- Datum: a robot's flat front wall, on the lamp's axis; z outward.
- The part covers a headlamp LED, holds its lens and keeps rain out.
- The LED is bonded to the wall: a disc 14 mm across and 1.6 thick, with solder pads that must not be touched, and a 4 mm dome up to z 3.6.
- Lens: a spigot 11.9 mm across and 5 long, under a rim of 15.5 mm, bonded in.
- Two M2 threads in the wall, which is at least 4 mm thick, 10 mm to each side of the axis.
- Neighbouring screw heads limit it to 28 mm across. It may stand out 26 mm.
- Splashes, gravel and knocks from tyres.
- Each robot has two, so 200 a year.

Lens, LED and seal share one axis, so the bezel is turned from 6061-T6 bar, then notched and drilled for its screws, and anodised.

It is 24 mm across and 9 mm long. The 12 mm bore takes the lens, whose inner end then stops at z 4, 0.4 mm clear of the LED's dome. A recess 14.2 mm across and 2 mm deep clears the LED's pads by the same 0.4 mm.

The seal must lie between the LED and the screws, or water would follow the threads. A 14.5 x 1 O-ring fits there, in a step 16.5 mm across and 0.75 mm deep, which squeezes it by a quarter. That leaves 0.65 mm of land to the 2.2 mm screw holes. The screws bear on a 2 mm foot in two notches, so M2 x 6 reaches 4 mm into the wall. The front edge has a 1.5 mm chamfer, and two shallow grooves run round the outside.

The part in CadQuery (millimetres):

```python
"""Lamp bezel."""

import cadquery as cq

WINDOW_PLAY = 0.2
BEZEL_D, BEZEL_L, BEZEL_BORE, BEZEL_FOOT, BEZEL_PITCH, BEZEL_NOTCH = 24, 9, 12, 2, 20, 4.4
BEZEL_EDGE = 1.5
BEZEL_HOLE = 2.2
BEZEL_GROOVES, BEZEL_GROOVE_W, BEZEL_GROOVE_DEPTH = (2.5, 5), 0.7, 0.4
STAR_D = 14
STAR_SEAT = 2
BEZEL_RING_BORE = 14.5  # an O-ring under each bezel, between the LED and the screws
ORING_CORD = 1
ORING_SEAT = 0.75

grooves = (
    cq.Workplane("XZ")
    .pushPoints([(BEZEL_D / 2, z) for z in BEZEL_GROOVES])
    .rect(2 * BEZEL_GROOVE_DEPTH, BEZEL_GROOVE_W)
    .revolve(360, (0, 0, 0), (0, 1, 0))
)

notches = (
    cq.Workplane("XY", origin=(0, 0, BEZEL_FOOT))
    .pushPoints([(BEZEL_PITCH / 2 + 2, 0), (-BEZEL_PITCH / 2 - 2, 0)])
    .slot2D(4 + BEZEL_NOTCH, BEZEL_NOTCH)
    .extrude(BEZEL_L)
)

bezel = (
    cq.Workplane("XY")
    .circle(BEZEL_D / 2)
    .extrude(BEZEL_L)
    .faces(">Z")
    .chamfer(BEZEL_EDGE)
    .faces(">Z")
    .workplane(origin=(0, 0, 0))
    .hole(BEZEL_BORE)
    .faces("<Z")
    .workplane(origin=(0, 0, 0))
    .circle((STAR_D + WINDOW_PLAY) / 2)
    .cutBlind(-STAR_SEAT)
    .faces("<Z")
    .workplane(origin=(0, 0, 0))
    .circle(BEZEL_RING_BORE / 2 + ORING_CORD)
    .cutBlind(-ORING_SEAT)
    .cut(grooves)
    .cut(notches)
    .faces(">Z")
    .workplane(origin=(0, 0, 0))
    .pushPoints([(BEZEL_PITCH / 2, 0), (-BEZEL_PITCH / 2, 0)])
    .hole(BEZEL_HOLE)
)

result = bezel
```
